Pupils stand circuit boards on a painted steel deck and shift them by hand. Each board corner needs a small foot that grips the deck by magnet.

From the deck upwards, on one axis: a disc magnet, 10 mm across and 3 thick, whose face should lie level with the foot's underside; then an M3 hexagon bolt, 5.5 across flats, head 2 high, shank 12 long, pointing up through the board. The board is 1.6 thick with 3.2 mm holes, 3.5 mm in from both edges, and is held by a nut 2.4 high. The voltage converter differs: it has only two holes, each 3 mm in from a long edge and 12 mm from a short one. Solder tails under the board need a few millimetres of air.

The nut is tightened with nothing to hold the bolt's head. Parts sit close to the holes on some boards. We fit 2,100 of these a year, all indoors.

The foot is a turned shape with stepped pockets, small and lightly loaded. I print it solid in PETG, upside down, so that the pockets open upwards and need no bridges.

The underside has a pocket 10.2 mm across and 3 deep for the magnet, which is glued in level with the face. Above it a hexagon pocket, 5.7 across flats and 2 deep, stops the bolt from turning while the nut goes on. The magnet then shuts the bolt in.

At 13.5 mm across, the base leaves a 1.65 mm wall round the magnet. It narrows to 7 mm at the top. That is twice the hole's 3.5 mm distance from the board's edge, so the top doesn't stand out past the board and stays clear of nearby parts. Only on the voltage converter, with its holes 3 mm in, does it stand out, by 0.5 mm, and it touches nothing there.

The height is 8.5 mm. This puts 3.5 mm of plastic over the bolt's head and leaves ample air for solder tails. Board and nut take 4 mm of the bolt, which ends 4.5 mm above them.

CAD program (build123d, mm):

```python
"""Magnetic post."""

from build123d import *

BOTTOM = (Align.CENTER, Align.CENTER, Align.MIN)
magnet_d, magnet_h, magnet_play = 10, 3, 0.2
foot_d, foot_skirt, foot_top_d, foot_h = 13.5, 4, 7, 8.5
bolt_af = 5.5
bolt_head_h = 2
board_hole = 3.2

with BuildPart() as post:
    with BuildSketch(Plane.XZ):
        with BuildLine():
            skirt = Polyline((foot_top_d / 2, foot_h), (0, foot_h), (0, 0), (foot_d / 2, 0), (foot_d / 2, foot_skirt))
            RadiusArc(skirt @ 1, skirt @ 0, -foot_h)
        make_face()
    revolve(axis=Axis.Z)
    Cylinder((magnet_d + magnet_play) / 2, magnet_h, align=BOTTOM, mode=Mode.SUBTRACT)
    with BuildSketch():  # keeps the bolt from turning
        RegularPolygon((bolt_af + magnet_play) / 2, 6, major_radius=False)
    extrude(amount=magnet_h + bolt_head_h, mode=Mode.SUBTRACT)
    Hole(board_hole / 2)

result = post.part
```
